- Hangs from the floor of a removable robot cabin, so that a latch in the deck can hold the cabin down. Datum: the floor's underside on the stud's axis, depths downward.
- Cabin floor: 3 mm plate with a 6.6 mm hole. A self-locking M6 nut on top of it holds the stud.
- When seated, the 6 mm deck touches the floor's underside. It has a 36.2 mm hole for the stud, and the cabin may arrive 8 mm off centre.
- Latch bolt: 8 x 8 mm, at depths 9.5 to 17.5. Its tip stands 4 mm from the axis, and can draw back 8 mm.
- Without power the bolt is sprung out while a centred cabin comes down, and must be pushed aside.
- Under a parked cabin the deck passes at a depth of 33.
- Worst load: people lift the robot by its cabin, and the 260 N base hangs on the bolt.
- 1,500 a year.

Everything but two flats lies on one axis, so the stud is turned in one piece from 303 stainless, which needs no coating where the bolt rubs.

A flange of 16 x 4 mm seats against the floor, with an M6 thread above it for a nut. The neck is 7 mm across, 0.5 mm short of the bolt's tip. The head begins at a depth of 19, 1.5 mm below the bolt, so the bolt can drop in freely.

If the stud were round all over, the self-locking nut would turn it along before the flange is tight. So the flange has two milled flats, 13 mm across, for a spanner.

The head is 16 mm across. Arriving 8 mm off, it still passes the deck's hole with 2 mm to spare. Below it a cone narrows to 4 mm over a length of 8. Its tip passes inside the bolt's end, and the flank pushes the bolt back by 4 of its 8 mm. The stud ends at 29, which leaves 4 mm over a passing deck.

The bolt bears about 6 mm off the axis. The weakest place is the 4.6 mm undercut below the thread: without any help from the flange it would see 260 x 6 / 9.6 + 260 / 16.6 = 178 MPa, still under the steel's yield of about 240.

The part in CadQuery (millimetres):

```python
"""Latch stud. The bolt is held back until the cabin is seated, and drops in above the head; without current the cone pushes it back. M6 at the top."""

import cadquery as cq

BREAK = 0.5
STUD_HEAD = 16
STUD_NECK = 7
STUD_DROP = 19
STUD_FLATS = 13  # across the flange, for a spanner


def stepped(steps, start=0, edge=BREAK):
    """The contour of a stepped shaft from its (diameter, length) steps, with each outer edge broken. A step with a third size tapers to that diameter, and its edges stay sharp."""
    points, z = [(0, start)], start
    for k, (d, length, *end) in enumerate(steps):
        last = end[0] if end else d
        before, after = steps[k - 1][-1 if len(steps[k - 1]) > 2 else 0] if k else 0, steps[k + 1][0] if k + 1 < len(steps) else 0
        points += [(d / 2 - edge, z), (d / 2, z + edge)] if d > before and not end else [(d / 2, z)] * (d != before)
        z += length
        points += [(last / 2, z - edge), (last / 2 - edge, z)] if last > after and not end else [(last / 2, z)]
    return points + [(0, z)]


STUD_STEPS = [(4, 8, STUD_HEAD), (STUD_HEAD, 2), (STUD_NECK, STUD_DROP - 4), (STUD_HEAD, 4), (4.6, 2), (6, 10)]
points = stepped(STUD_STEPS, -STUD_DROP - STUD_STEPS[0][1] - STUD_STEPS[1][1])

body = cq.Workplane("XZ").polyline(points).close().revolve(360, (0, 0, 0), (0, 1, 0))
flats = cq.Workplane("XY").pushPoints([(0, STUD_FLATS), (0, -STUD_FLATS)]).box(STUD_HEAD, STUD_FLATS, 10)
body = body.cut(flats)  # clear of neck and thread

result = body
```
